Once the head of a tilting rotary table is at its angle, one of these on each side squeezes a 14.5 mm thick ear of the foot against it. It passes through a 1.6 mm washer and a 9 mm slot in the ear into the head's M8 thread, which is 13.8 mm long in cast iron, and must pull 10 kN when a spanner tightens it to 16 N·m. For setting by hand it also carries a lever, 20 mm long with a 9 mm long M5 thread, which must clear the mill's table 19 mm below the bolt's axis wherever the thread happens to tighten; oil and coolant reach it, and 2,000 are needed a year.

Both a spanner and a lever have to turn this bolt, so it is turned from 14 mm hexagon bar with a head 14 mm high, tall enough for an M5 cross hole. The hole is tapped right through. A lever pointing down would reach 7 + 20 = 27 mm from the axis and hit the mill at 19, so the user screws it into whichever end is uppermost when the bolt is tight.

The 28 mm shank leaves 28 − 1.6 − 14.5 = 11.9 mm in the iron, about one and a half diameters, and stops 1.9 mm before the thread ends.

Under the head, a relief of 6.25 mm diameter lets the threading tool run out. It is the weakest section: 10,000 N / 30.7 mm² = 326 MPa, with twisting on top, hence 42CrMo4. Zinc plating keeps coolant off. The top is domed.

CAD program (OpenSCAD, mm):

```openscad
// Clamp bolt.

$fn = 96;

PITCH = 1.25;  // of the M8 thread
CLAMP_M = 8;
CLAMP_AF = 14;
CLAMP_HEAD = 14;
CLAMP_L = 28;
LEVER_AT = 6.5;
DOME = 0.2;  // rise of a bolt's domed head, for each mm across its flats
HANDLE_M = 5;
eps = 0.01;

// The outline of a thread with its relief, from the tip at -length up to a shoulder at 0.
function stud(m, length, p) = [
    [0, -length],
    [m / 2 - 0.7 * p, -length],
    [m / 2, -length + 0.7 * p],
    [m / 2, -2 * p],
    [m / 2 - 0.7 * p, -2 * p],
    [m / 2 - 0.7 * p, 0]
];

// The arc of a dome, from its foot at radius corner up to its top on the axis.
function dome(corner, rise, top, steps = 24) =
    let (r = (corner * corner + rise * rise) / (2 * rise), sweep = asin(corner / r))
    [for (i = [steps:-1:0])
        let (a = sweep * i / steps)
        [r * sin(a), top - r + r * cos(a)]];

// From the tip to the top of the dome.
function bolt_profile(m, length, flats, head, p) =
    let (corner = flats / 2 + 1.5)
    concat(
        stud(m, length, p),
        [[flats / 2, 0], [corner, 0.8]],
        dome(corner, DOME * flats, head)
    );

// A bolt with a domed head, turned from hexagon bar.
module hex_bolt(m, length, flats, head, p) {
    intersection() {
        rotate_extrude()
            polygon(bolt_profile(m, length, flats, head, p));
        cylinder(r = flats / 2 / cos(30), h = 2 * (length + head), center = true, $fn = 6);
    }
}

difference() {
    hex_bolt(CLAMP_M, CLAMP_L, CLAMP_AF, CLAMP_HEAD, PITCH);
    translate([0, 0, LEVER_AT])
        rotate([90, 0, 0])
            cylinder(d = HANDLE_M, h = CLAMP_AF + 2 * eps, center = true);
}
```
